If a robot's control fails, this pin ends the turning of its base joint. It hangs from the turret and runs into a buffer on the base.

Depths are from the mouth of its socket:
- Socket: vertical, 28 mm bore, 73 mm deep, 200 mm from the joint's axis, with a 2 mm chamfer at its mouth.
- An M8 screw enters the socket from the side, 53 mm above the mouth.
- Buffer: 25 mm in diameter, its centre 57 mm below the mouth.
- At the stop, the base lies 84 mm below the mouth; over most of the turn 150 mm is free.
- The drive's peak torque is 3900 N m, and the pin must not fold under it.
- In a crash the pin must bend before the socket is harmed, which stands about 50 kN.
- A fitter must be able to renew it. 300 a year, in splash and dust.

This part is meant to fail first, so it should be tough and soft. I turn it from S355 and do not harden it.

The drive pushes with 3900 / 0.2 = 19.5 kN. The pin is 27.85 mm thick, to slide into the socket, and folds at a moment of 27.85³ / 6 × 345 = 1.24 kN m, since S355 over 16 mm thick yields at 345 MPa. The buffer bears on it about 56 mm from firm support, so it folds at 22 kN: above the drive's push and well below what the socket stands. Its surface yields from 13 kN, so it must be inspected after any hard stop.

It reaches 64 mm down, past the buffer's centre and 20 mm clear of the base. 72 mm stays in the socket. A groove 9 mm wide and 3 mm deep lets the M8 screw hold it, deep inside where the bending has mostly faded. Zinc plating keeps it from rusting in.

CAD program (FreeCAD, mm):

```python
"""Stop pin, drawn upside down: z = 0 is the mouth of its socket, and +z points down, out of it."""

import FreeCAD as App
import Part
from FreeCAD import Vector

LEAD = 0.5  # chamfer of turned edges
STOP_PIN_D = 28
STOP_PIN_LENGTH = 64
PIN_SUNK = 72
PIN_PLAY = 0.15
PIN_GROOVE = (53, 9, 3)


def cut_groove(shape, d, depth, start, width):
    """Cuts a square groove round a shaft of diameter d."""
    r, base = d / 2, Vector(0, 0, start)
    ring = Part.makeCylinder(r + 1, width, base).cut(Part.makeCylinder(r - depth, width, base))
    return shape.cut(ring)


pin_d = STOP_PIN_D - PIN_PLAY
pin = Part.makeCylinder(pin_d / 2, PIN_SUNK + STOP_PIN_LENGTH, Vector(0, 0, -PIN_SUNK))
pin = pin.makeChamfer(LEAD, [e for e in pin.Edges if isinstance(e.Curve, Part.Circle)])
pin = cut_groove(pin, pin_d, PIN_GROOVE[2], -PIN_GROOVE[0] - PIN_GROOVE[1] / 2, PIN_GROOVE[1])

result = pin
Part.show(result)
```
